The head and body of a toy pug are bonded together at the neck, and a pink dog collar has to cover that joint. The neck is an oval cone: about 24.8 mm front to back by 27.4 mm wide at the collar's lower edge, and 22.6 by 26.4 mm at its upper edge, 4.8 mm higher. The collar goes on last, over a finished head about 34 mm long and 32 mm wide with soft ears. It should look like a real buckled strap. Children will tug at it. The toy is cheap and sells 300,000 a year, so nobody can spend time threading a buckle.

A strap that really buckles would need several pieces and handwork. I make a closed ring in soft TPE and stretch it over the head. The head's girth is about 104 mm and the ring's inside is 77 mm at its narrow edge, so it stretches by about a third, and the soft ears fold as it passes.

The inside follows the neck's cone, so the collar lies flat and stays over the joint. The band is 1.1 mm thick and 4.8 mm wide, with broken edges.

The details are moulded on. The buckle frame, 7.4 × 6.2 mm with a prong, stands 0.6 mm proud at the front. There is also a keeper, two rows of stitches, and three blind holes only 0.22 mm deep, which leave 0.88 mm of the band. All this relief is shallow enough for the soft ring to strip from its mould without slides.

CAD program (build123d, mm):

```python
"""Collar. A soft ring that stretches over the head, with buckle, keeper, holes and stitches moulded on."""

import math
from build123d import *

COLLAR_W, COLLAR_T = 4.8, 1.1
COLLAR_LOW, COLLAR_TOP = (12.4, 13.7), (11.3, 13.2)  # half axes inside
BUCKLE_AT, BUCKLE_L, BUCKLE_W, BUCKLE_BAR = 180, 7.4, 6.2, 1.1
KEEPER_AT, KEEPER_L, KEEPER_H, KEEPER_STITCH_PITCH = 108, 2.4, 0.45, 0.9
COLLAR_HOLES, COLLAR_HOLE_D, STITCHES = (150, 117, 84), 1.7, 40


def sin(a):
    return math.sin(math.radians(a))


def cos(a):
    return math.cos(math.radians(a))


def band(proud, width, edge=0.35):
    """The collar's cone, standing proud of the neck by so much, with broken edges."""
    with BuildPart() as part:
        for z, less in ((-width / 2, edge), (-width / 2 + edge, 0), (width / 2 - edge, 0), (width / 2, edge))[:: 1 if edge else 3]:
            with BuildSketch(Plane.XY.offset(z)):
                Ellipse(*((low + top) / 2 + (top - low) * z / COLLAR_W + proud - less for low, top in zip(COLLAR_LOW, COLLAR_TOP)))
        loft(ruled=True)
    return part.part


def on_collar(angle, z=0):
    """A plane on the outside of the collar, x along it; the angle runs from the nape over the right side."""
    (a, lean_a), (b, lean_b) = (((low + top) / 2 + (top - low) * z / COLLAR_W + COLLAR_T, (top - low) / COLLAR_W) for low, top in zip(COLLAR_LOW, COLLAR_TOP))
    along, up = Vector(-a * sin(angle), b * cos(angle), 0), Vector(lean_a * cos(angle), lean_b * sin(angle), 1)
    return Plane((a * cos(angle), b * sin(angle), z), x_dir=along, z_dir=along.cross(up))


with BuildPart() as buckle:
    with BuildSketch(on_collar(BUCKLE_AT)):
        RectangleRounded(BUCKLE_L, BUCKLE_W, 1.6)
        with Locations((-BUCKLE_BAR, 0)):  # the strap lies over the far bar
            RectangleRounded(BUCKLE_L, BUCKLE_W - 2 * BUCKLE_BAR, 1, mode=Mode.SUBTRACT)
        with Locations((1.4, 0)):
            SlotOverall(3.6, 1)  # prong
    extrude(amount=4, both=True)
    add(band(COLLAR_T + 0.6, BUCKLE_W + 1), mode=Mode.INTERSECT)
with BuildPart() as keeper:
    with BuildSketch(on_collar(KEEPER_AT)):
        Rectangle(KEEPER_L, 2 * COLLAR_W)
    extrude(amount=3, both=True)
    add(band(COLLAR_T + KEEPER_H, COLLAR_W + 0.5), mode=Mode.INTERSECT)
    with Locations([on_collar(KEEPER_AT, way * KEEPER_STITCH_PITCH / 2).offset(KEEPER_H) for way in (1, -1)]):
        Box(KEEPER_L - 0.8, 0.3, 0.24)
seam = [a for a in range(0, 360, 360 // STITCHES) if abs(a - BUCKLE_AT) > 17 and abs(a - KEEPER_AT) > 8]
with BuildPart() as collar:
    add(band(COLLAR_T, COLLAR_W))
    add([buckle.part, keeper.part])
    add(band(0, 2 * COLLAR_W, 0), mode=Mode.SUBTRACT)
    with Locations([on_collar(a, way * (COLLAR_W / 2 - 0.85)) for a in seam for way in (1, -1)]):
        Box(1.2, 0.3, 0.2)
    with Locations([on_collar(a) for a in COLLAR_HOLES]):
        Cylinder(COLLAR_HOLE_D / 2, 0.44, mode=Mode.SUBTRACT)

result = collar.part
```
